- Holds one free roller at the end of a pallet conveyor, on a 6 mm floor of mild steel.
- Everything is measured from the roller's axis and middle.
- Roller: 54 diameter, 35 wide, its edges rounded 3 to clear the bends of a fork, turning on a fixed 8 mm dowel pin (m6), 45 long.
- Floor: 28 below. Carrying plane: 27 above. A deck plate's underside is 17 above.
- An end wall's inner face may stand 8 mm from the axis on one side; the roller reaches out through it.
- When a pallet comes aboard, one roller can carry 1.8 kN.
- The pin must not turn or wander.
- 2,400 a year; wood dust.

At 2,400 a year a laser-cut and bent U is a quick way to hold a pin at both ends, and S235 welds straight to the floor. I use 4 mm sheet. The arms are 36 apart inside, half a millimetre clear of the roller on each side, and the back web stands 2 mm behind it.

The arms run from the floor to 10 above the axis, below the deck. On the open side they stop at 7.5, just inside the end wall. Under 1.8 kN each arm sees 900 / (8 × 4) = 28 MPa at the pin.

Both holes are reamed in line to 7.98, after bending, so the m6 dowel is a press fit in both arms. It cannot turn, and no clips are needed.

The part in build123d (millimetres):

```python
"""Roller fork."""

from functools import cache
from build123d import *

BASE_TOP = 320
CONVEY_Z = 381
FLOOR_T = 6
FLOOR_Z = BASE_TOP + FLOOR_T
ROLLER_R = 27
ROLLER_W = 35
ROLLER_PIN = 8
FORK_T = 4
ROLLER_Z = CONVEY_Z - ROLLER_R
PIN_SEAT = ROLLER_PIN - 0.02
UP = (0, 0, 1)
RIGHT = (1, 0, 0)
CUT = Mode.SUBTRACT


def at(x, y, z, way=UP):
    """A place whose z axis points that way."""
    return Plane((x, y, z), x_dir=(0, way[0], 0) if abs(way[0]) == 1 else (1, 0, 0), z_dir=way).location


def outline(*corners):
    """A polygon; a third number rounds that corner."""
    with BuildSketch() as sketch:
        Polygon(*[c[:2] for c in corners], align=None)
        for x, y, radius in (c for c in corners if len(c) > 2):
            fillet(sketch.vertices().sort_by_distance((x, y, 0))[0], radius)
    return sketch.sketch


def folded(path, t, radius):
    """The section of a bent sheet: the metal lies left of the path, and the bends have that inner radius."""
    points = [Vector(*p) for p in path]
    ways = [(b - a).normalized() for a, b in zip(points, points[1:])]
    near, far = [], []
    for p, before, after in zip(points, ways[:1] + ways, ways + ways[-1:]):
        q = p + Vector(0, 0, 1).cross(before + after) * (t / (1 + before.dot(after)))
        turn = before.cross(after).Z
        radii = [(), ()] if abs(turn) < 1e-6 else [(radius + t,), (radius,)][::1 if turn > 0 else -1]
        near.append((p.X, p.Y, *radii[0]))
        far.append((q.X, q.Y, *radii[1]))
    return outline(*near, *far[::-1])


def prism(sketch, plane, start, end, mode=Mode.ADD):
    extrude(plane.offset(start) * sketch, amount=end - start, dir=plane.z_dir, mode=mode)


def drilled(places, d, depth):
    with Locations(*places):
        Cylinder(d / 2, depth, align=(Align.CENTER, Align.CENTER, Align.MAX), mode=CUT)


FORK_X = ROLLER_W / 2 + 0.5 + FORK_T


@cache
def make_roller_fork():
    """Its origin is the roller's middle.."""
    back, front = -ROLLER_R - 2 - FORK_T, 7.5
    with BuildPart() as fork:
        prism(folded([(-FORK_X, front), (-FORK_X, back), (FORK_X, back), (FORK_X, front)], FORK_T, 4), Plane.XY, FLOOR_Z - ROLLER_Z, 10)
        drilled([at(FORK_X, 0, 0, RIGHT)], PIN_SEAT, 2 * FORK_X)
    return fork.part


result = make_roller_fork()
```
